To tension a chain, a gearmotor's 10 mm steel mounting plate slides up and down on two fixed brackets and is then clamped. At each bracket two M10 bolts, 60 mm apart vertically, pass through the bracket and then through the plate's slots, which are 11 mm wide and 41 mm long. The fitter reaches only the bolt heads. Behind the plate he can neither see nor hold anything.

Design what the bolts screw into. Relative to the midpoint between the two bolts, the plate's side edge is 17 mm away, and there is free space on the other side and above and below. The bolts are 90 mm long and reach 18 mm past the plate.

The chain adds up to 2 kN to a bolt's preload. The parts live in a cabinet with filtered air. We build 120 of these clamping points a year.

Loose nuts would spin and drop where no one can reach them. One bar with both threads can't turn, because each bolt holds it for the other.

It is a 90 mm length of 30 × 15 mm mild steel flat, with two M10 holes tapped through, 60 mm apart and 15 mm from the ends. The 15 mm thickness gives a thread 1.5 diameters long, so soft steel can take a properly tightened bolt, and the bolts still come 3 mm out at the back.

The 30 mm width bridges the 11 mm slot with 9.5 mm of bearing on each side, so the clamping force doesn't draw the bar into the slot. It also stays 2 mm inside the plate's edge.

Stock flat needs only sawing, drilling and tapping. Zinc plating keeps the threads free for the next time the chain is set.

The model, in CadQuery:

```python
"""Nut bar. x runs up from the middle of its lower end, y across its width, and z through its thickness, away from the plate; the midpoint between the bolts is at x = 45."""

import cadquery as cq

SIDES = (-1, 1)  # below and above the bar's middle
CLAMP_BOLT_AT = 30
CLAMP_BOLT_D = 10  # the thread's major diameter
NUT_BAR_W, NUT_BAR_H, NUT_BAR_L = 30, 15, 90

result = (
    cq.Workplane("YZ")
    .rect(NUT_BAR_W, NUT_BAR_H)
    .extrude(NUT_BAR_L)
    .copyWorkplane(cq.Workplane("XY", origin=(NUT_BAR_L / 2, 0, NUT_BAR_H / 2)))
    .pushPoints([(k * CLAMP_BOLT_AT, 0) for k in SIDES])
    .hole(CLAMP_BOLT_D, NUT_BAR_H)
)
```
